- Carries an air bearing pad so that it can tilt to its guide, and sets the pad's distance.
- Heights are from the pad's face. The pad has a 118° cone for a 16 mm ball centred at 20 mm.
- A retainer holds the ball down; its 11 mm throat ends at 29 mm.
- The slider's face is at 32 mm. Its M10 x 1 thread is 25 mm deep and opens into a 30 mm well, where a 5 mm lock nut is tightened.
- The fitter adjusts from inside that well.
- Load: 1.4 kN along the axis.
- Clean room, wiped with alcohol. 168 a year.

A pad flying on a few micrometres must find its own angle, so the stud ends in a 16 mm ball. Behind the ball the neck is 8 mm thick, which lets the pad tilt about 7° before the stud meets the throat. At 1.4 kN the neck sees 1,400 / 50 = 28 MPa.

The M10 x 1 thread moves the pad 2.8 µm for each degree of turn, fine enough to set by hand. It starts at 31 mm, just short of the slider's face, and ends at 70 mm. That leaves 8 mm beyond the lock nut, with a screwdriver slot 1.5 mm wide and 2.5 mm deep in the tip, so the stud can be held while the nut is tightened.

I turn it from 17-4PH, a stainless steel strong enough for a ball that bears on a narrow line, and passivate it.

The model, in FreeCAD:

```python
"""Ball stud."""

import FreeCAD as App
import Part
from FreeCAD import Vector

BALL_D = 16
BALL_Z = 20
STUD_THREAD = (31, 70)
STUD_SLOT = (1.5, 2.5)


def turned(profile):
    """An outline (radius, z), revolved about z."""
    points = [Vector(r, 0, z) for r, z in profile]
    face = Part.Face(Part.makePolygon(points + points[:1]))
    return face.revolve(Vector(0, 0, 0), Vector(0, 0, 1), 360)


start, end = STUD_THREAD
stud = turned([(0, BALL_Z), (4, BALL_Z), (4, start - 2), (5, start), (5, end - 0.6), (4.4, end), (0, end)])
ball = Part.makeSphere(BALL_D / 2, Vector(0, 0, BALL_Z))
part = stud.fuse(ball).removeSplitter()

width, depth = STUD_SLOT
length = 12  # runs out past the thread on both sides
slot = Part.makeBox(width, length, depth, Vector(-width / 2, -length / 2, end - depth))

result = part.cut(slot).removeSplitter()
Part.show(result)
```
